The hand turns a coffee grinder by this knob, which stands upright on the end of the crank and should turn on its pin, so that it doesn't rub the palm.

Datum: the crank's upper face, on the pin's axis.

- Steel pin, 6 mm across. Its foot is 10.5 mm across at the crank and narrows in a curve to 6 mm at about 3.6 mm up.
- The pin ends in a riveted head, 8 mm across, whose underside is at 39.6 mm.
- The knob runs on the crank's face, which is 13 mm wide.
- Push: up to 24 N while grinding, 40 N at worst.
- Room: 30 mm round the pin's axis.
- Warm to the touch, and in keeping with a wooden box. Kitchen air, damp hands.
- Wanted: 400 a year.

Wood is warm in the hand and suits the box. Cherry is close-grained and turns cleanly, so the knob is turned from it, stained red and varnished against damp hands.

The grip is 34.8 mm across near the top, where the palm pushes, and narrows to a waist of about 15 mm for the fingers. Round a 6.5 mm bore that still leaves over 4 mm of wood.

The bore has 0.5 mm of play on the pin, and the height of 39 mm leaves 0.6 mm under the riveted head. The knob therefore turns freely, with some room for varnish and swelling.

A 90-degree countersink, 13 mm across, clears the pin's flared foot, so the base can sit right down on the crank. The base is 19.4 mm across, which leaves about 3 mm of wood round the countersink. All coves are wide enough for a round-nosed tool.

The part in CadQuery (millimetres):

```python
"""Knob."""

import cadquery as cq

KNOB_H = 39
KNOB_BORE = 6.5
KNOB_SINK = 13
KNOB = [(9.7, 0), (11.4, 5.2, 1), (7.2, 10, 6), (7.8, 18, 8), (17.4, 26, 8), (17.4, 36.5, 7), (6, KNOB_H, 15), (0, KNOB_H)]


def section(profile):
    """Half section of a turned piece, closed to its axis."""
    points = [c[:2] for c in profile] + [(0, 0)]
    sketch = cq.Sketch().polygon(points + points[:1])
    for r, z, *radius in profile:
        if radius:
            corner = cq.selectors.NearestToPointSelector((r, z, 0))
            sketch = sketch.reset().vertices(corner).fillet(radius[0])
    return sketch.reset()


result = (
    cq.Workplane("XZ")
    .placeSketch(section(KNOB))
    .revolve(360, (0, 0, 0), (0, 1, 0))
    .faces("<Z")
    .workplane(origin=(0, 0, 0))
    .cskHole(KNOB_BORE, KNOB_SINK, 90)
)
```
